Floor of a motor's terminal box. Datum: box's rear end, centreline, motor's top face.

Below: 1.3 mm gasket gap; M4 threads at x 22 and 90, y ±27.5; M4 earth thread at (101, 27.5) in a bare land 0.3 deep. Leads rise at (101, 8) through a 19.05 bush hole, and at (32, −16) and (107, −16) through 12.7 ones.

Above: hood, 121 x 76, gasket from height 10.2 to 11.5, M4 screws at x 7 and 115.5, y ±32.5. Its inner roof is 45 high and falls at 30° from x 90. Its open neck reaches x −12.5; a cable seal there needs backing at x −9.2 up to height 16.

Inside, at height 10.2: terminal block (64, 13.5), M3 25 apart lengthwise; signal board (70, −20.5), M3 50 apart. Cable clamp: (11, −4.4), height 25.5, one M4. Keep 560 V phases (y positive) apart from signals. 2,000 a year.

So many bosses, pads and seats on one thin floor point to pressure die casting in A380, with only seats and pads skimmed and holes drilled and tapped. The floor is 3.1 thick inside a rim that rises to 10.2.

A tongue runs out to x −12.5 and closes the hood's neck from below, so the hood can lift off fitted cables. A sill on it, 2.5 thick, backs the cable seal up to 16. The clamp stands on an 8 mm post with a rib.

Phases and signals are parted by a cast wall at y −6.5, 2 thick at its top. It rises to 38 and slopes down under the hood's nose. Being cast on, it is earthed.

Pads 7 mm across at the screws set both gasket gaps at 1.3 metal to metal. The earth screw has its own boss, and its pad is 0.3 longer to reach the motor's bare land. Seats and pads stay unpainted.

The model, in CadQuery:

```python
"""Box base."""

from math import radians, tan
import cadquery as cq

CAST_DRAFT, DIE_DRAFT, CORE_DRAFT = 2, 1.2, 2.5
METRIC = {3: (0.5, 2.5, 3.4, 5.5, 2.5), 4: (0.7, 3.3, 4.5, 7, 3), 5: (0.8, 4.2, 5.5, 8.5, 4), 6: (1, 5, 6.6, 10, 5), 8: (1.25, 6.8, 9, 13, 6)}
RIB = 5
BOX_LENGTH = 121
BOX_WIDTH = 76
BOX_CORNER_R = 1.5
GASKET_SQUEEZED = 1.3
PAD_D = 7
SKIM = 0.3
SEAT_D = 9
FOOT_TOP, FOOT_INSET, BASE_TOP, BASE_FLOOR = 4.5, 2, 10.2, 4.4
HOOD_BOTTOM = BASE_TOP + GASKET_SQUEEZED
ROOF = 48
CROWN = 51.5
NECK_END = -12.5
CROWN_END = 18
CROWN_RAMP = 4
NOSE_START = 91
NOSE_ANGLE = 30
HOOD_SCREW_X = (7, 115.5)
HOOD_SCREW_Y = 32.5
HOOD_WALL = 3
ROOM_WIDTH, ROOM_END_WIDTH, ROOM_SHOULDERS, ROOM_END_WALL, ROOM_R = 65, 49, (15, 107.5), 5, 2
TUNNEL_Z = (16, 45)
CABLE_SEAL_SEAT = 3.3
TONGUE_WIDTH, TONGUE_BOTTOM, SILL_WIDTH, SILL_THICK = 59, 7, 46.6, 2.5
CLAMP_AT = (11, -4.4)
CLAMP_SPLIT = 33.5
CLAMP_MIDDLE = 8
CLAMP_POST_D = 8
BASE_SCREW_X = (22, 90)
BASE_SCREW_Y = 27.5
HOOD_TAP_DEPTH = 7.1
CLAMP_TAP_DEPTH = 15.5
WALL_Y, WALL_X, WALL_TOP, WALL_THICK = -6.5, (24, 112), 38, 2
PHASE_HOLE, ENCODER_HOLE, PTC_HOLE = (101, 8), (32, -16), (107, -16)  # the brake's leads rise with the encoder's
LEAD_HOLE_D = 19.05
SIGNAL_HOLE_D = 12.7
BOSS_D, BOSS_TAP_DEPTH = 7, 6
EARTH_AT, EARTH_BOSS_D, EARTH_TOP = (101, 27.5), 8.5, 12.5  # the earth screw runs through its boss into the housing
BOARD_AT = (70, -20.5)
BOARD_SCREWS = 50
BLOCK_AT = (64, 13.5)
BLOCK_PITCH = 8.2
BLOCK_WAYS = 4
BLOCK_SCREWS = 25


def both_sides(xs, y):
    return [(x, side * y) for x in xs for side in (1, -1)]


CLAMP_SEAT = CLAMP_SPLIT - CLAMP_MIDDLE
HOOD_SCREWS, BASE_SCREWS = both_sides(HOOD_SCREW_X, HOOD_SCREW_Y), both_sides(BASE_SCREW_X, BASE_SCREW_Y)
BOARD_BOSSES, BLOCK_BOSSES = ([(x + side * apart / 2, y) for side in (1, -1)] for (x, y), apart in ((BOARD_AT, BOARD_SCREWS), (BLOCK_AT, BLOCK_SCREWS)))
BASE_SEAT = BASE_FLOOR - SKIM
SEAL_FACE = NECK_END + CABLE_SEAL_SEAT


def drill_depth(size, depth):
    """How deep the tap drill's full diameter goes under a thread of that depth."""
    return round(depth + 2 * METRIC[size][0], 1)


def level(z, x=0, y=0):
    return cq.Workplane("XY", origin=(x, y, z))


def tapped_holes(part, size, depth, points, z):
    """Blind threads that go down from z, with their tap drill's run-out."""
    return part.copyWorkplane(level(z)).pushPoints(points).cboreHole(METRIC[size][1], size, depth, drill_depth(size, depth))


def roof_outline(inset=0):
    """All that lies under crown, roof and nose, seen from the side."""
    far, nose = BOX_LENGTH + 5, NOSE_START - inset * tan(radians(NOSE_ANGLE / 2))
    return cq.Workplane("XZ").polyline([
        (NECK_END, 0), (far, 0), (far, ROOF - inset - (far - nose) * tan(radians(NOSE_ANGLE))), (nose, ROOF - inset), (CROWN_END + CROWN_RAMP - inset / 2, ROOF - inset),
        (CROWN_END - inset / 2, CROWN - inset), (NECK_END, CROWN - inset)]).close()


def room_outline():
    """The inside of base, gasket and hood, which steps in round the four corner screws."""
    return (
        cq.Sketch()
        .push([(sum(ROOM_SHOULDERS) / 2, 0)])
        .rect(ROOM_SHOULDERS[1] - ROOM_SHOULDERS[0], ROOM_WIDTH)
        .reset()
        .push([(BOX_LENGTH / 2, 0)])
        .rect(BOX_LENGTH - 2 * ROOM_END_WALL, ROOM_END_WIDTH)
        .clean()
        .reset()
        .vertices()
        .fillet(ROOM_R)
        .reset()
    )


def rounded_rect(length, width, r):
    return cq.Sketch().rect(length, width).vertices().fillet(r).reset()


def box_outline(inset=0):
    return rounded_rect(BOX_LENGTH - 2 * inset, BOX_WIDTH - 2 * inset, BOX_CORNER_R)


def box_wall():
    """It follows the hood's nose."""
    height = WALL_TOP - BASE_FLOOR
    spread = 2 * height * tan(radians(CAST_DRAFT))
    return (
        level(BASE_FLOOR, sum(WALL_X) / 2, WALL_Y)
        .slot2D(WALL_X[1] - WALL_X[0] + spread, WALL_THICK + spread)
        .extrude(height, taper=CAST_DRAFT)
        .intersect(roof_outline(HOOD_WALL + 1.5).extrude(BOX_WIDTH, both=True))
    )


def base_casting():
    tongue_length = ROOM_END_WALL - 1 - NECK_END
    base = (
        level(FOOT_TOP, BOX_LENGTH / 2)
        .placeSketch(box_outline())
        .extrude(BASE_TOP - FOOT_TOP, taper=CAST_DRAFT)
        .union(level(FOOT_TOP, BOX_LENGTH / 2).placeSketch(box_outline(FOOT_INSET)).extrude(GASKET_SQUEEZED - FOOT_TOP, taper=CORE_DRAFT))
        .union(
            level(TONGUE_BOTTOM, NECK_END + tongue_length / 2)
            .placeSketch(rounded_rect(tongue_length, TONGUE_WIDTH, BOX_CORNER_R))
            .extrude(BASE_TOP - TONGUE_BOTTOM, taper=CAST_DRAFT)
        )
        .union(level(FOOT_TOP).box(FOOT_INSET, TONGUE_WIDTH, TONGUE_BOTTOM - FOOT_TOP, centered=(False, True, False)))
        .union(
            level(BASE_TOP, SEAL_FACE + SILL_THICK / 2)
            .placeSketch(rounded_rect(SILL_THICK, SILL_WIDTH, 0.8))
            .extrude(TUNNEL_Z[0] - BASE_TOP, taper=DIE_DRAFT)
        )
        .cut(level(BASE_TOP).placeSketch(room_outline()).extrude(BASE_FLOOR - BASE_TOP, taper=1.5 * CORE_DRAFT))
    )

    # bosses and ribs, drawn at the floor where the draft has spread them
    height = BASE_TOP - BASE_FLOOR
    spread = 2 * height * tan(radians(CORE_DRAFT))
    clamp_rib, earth_rib = CLAMP_AT[0] - 2, EARTH_BOSS_D - 2
    for outline in (
        level(BASE_FLOOR).pushPoints(BOARD_BOSSES + BLOCK_BOSSES).circle((BOSS_D + spread) / 2),
        level(BASE_FLOOR, *BLOCK_AT).slot2D(BLOCK_WAYS * BLOCK_PITCH - 4 + spread, 3 + spread, 90),
        level(BASE_FLOOR, CLAMP_AT[0] - clamp_rib / 2, CLAMP_AT[1]).rect(clamp_rib + spread, RIB + spread),
        level(BASE_FLOOR, EARTH_AT[0], EARTH_AT[1] + earth_rib / 2).rect(RIB + spread, earth_rib + spread),
    ):
        base = base.union(outline.extrude(height, taper=CORE_DRAFT))

    for place, d, top in ((CLAMP_AT, CLAMP_POST_D, CLAMP_SEAT), (EARTH_AT, EARTH_BOSS_D, EARTH_TOP)):
        height = top - BASE_FLOOR
        base = base.union(level(BASE_FLOOR, *place).circle(d / 2 + height * tan(radians(CAST_DRAFT))).extrude(height, taper=CAST_DRAFT))
    base = base.union(box_wall())

    for points, z, height in (
        (BASE_SCREWS, GASKET_SQUEEZED, -GASKET_SQUEEZED),
        (HOOD_SCREWS, BASE_TOP, GASKET_SQUEEZED),
        ([EARTH_AT], GASKET_SQUEEZED, -GASKET_SQUEEZED - SKIM),
    ):
        base = base.union(level(z).pushPoints(points).circle(PAD_D / 2).extrude(height, taper=CORE_DRAFT))
    return base


base = (
    base_casting()
    .copyWorkplane(level(BASE_TOP))
    .pushPoints([PHASE_HOLE])
    .hole(LEAD_HOLE_D)
    .copyWorkplane(level(BASE_TOP))
    .pushPoints([ENCODER_HOLE, PTC_HOLE])
    .hole(SIGNAL_HOLE_D)
    .copyWorkplane(level(BASE_TOP))
    .pushPoints(BASE_SCREWS)
    .cboreHole(METRIC[4][2], SEAT_D, BASE_TOP - BASE_SEAT)
    .copyWorkplane(level(EARTH_TOP))
    .pushPoints([EARTH_AT])
    .hole(METRIC[4][2])
)
base = tapped_holes(base, 4, HOOD_TAP_DEPTH, HOOD_SCREWS, HOOD_BOTTOM)
base = tapped_holes(base, 4, CLAMP_TAP_DEPTH, [CLAMP_AT], CLAMP_SEAT)
base = tapped_holes(base, 3, BOSS_TAP_DEPTH, BOARD_BOSSES + BLOCK_BOSSES, BASE_TOP)

result = base
```
